Each arm of a six-rotor drone needs a beam that joins its moulded motor housing to the hub, 900 beams a year. Measured outward from the craft's axis, two hub clamps with 14.1 mm bores, each 8 mm long, grip it at 70 and 120 mm, an M3 key screw enters it from below at 70 mm, and the housing is bonded round it from 168 mm to at most 233 mm, with a 2.4 mm peg entering from above at 174 mm. The rotor at 337.5 mm pulls up with 20 N at full power, three motor leads of 2.2 mm must pass along the inside, where an open nylon bush for a 12 mm bore, glued into each end, keeps them off the cut edge, and hire customers will knock the arm about outdoors.

A round tube suits the clamps and hides the leads, so I take drawn 7075-T6, 14 mm outside with a 1 mm wall, sawn to 172 mm. It runs from 60 to 232 mm: 6 mm past the inner clamp, and 64 mm into the housing for the bond.

The bending moment peaks at the outer clamp's face: 20 N × (337.5 − 124) mm = 4.3 N m. The section modulus is 124 mm³, so the stress is 34 MPa. The alloy yields near 500 MPa, and the rest is there for knocks.

Both holes go through one wall only and are drilled in a jig. The key hole, 3.1 mm, lies at the inner clamp, where the bending has died away. The peg hole, 2.6 mm, leaves 0.1 mm all round for adhesive. The tube is anodised.

CAD program (CadQuery, mm):

```python
"""Spar."""

import cadquery as cq

GLUE = 0.1  # bond line
SPAR_D, SPAR_WALL, SPAR_FROM, SPAR_TO = 14, 1, 60, 232
PEG_R = 174
PEG_D = 2.4
CLAMP_RADII = (70, 120)
KEY_SCREW_D = 3
KEY_PLAY = 0.1

spar = (
    cq.Workplane("YZ", origin=(SPAR_FROM, 0, 0))
    .circle(SPAR_D / 2)
    .circle(SPAR_D / 2 - SPAR_WALL)
    .extrude(SPAR_TO - SPAR_FROM)
)
key_hole = (
    cq.Workplane("XY", origin=(CLAMP_RADII[0], 0, 0))
    .circle((KEY_SCREW_D + KEY_PLAY) / 2)
    .extrude(-SPAR_D)
)
peg_hole = (
    cq.Workplane("XY", origin=(PEG_R, 0, 0))
    .circle(PEG_D / 2 + GLUE)
    .extrude(SPAR_D)
)

result = spar.cut(key_hole).cut(peg_hole)
```
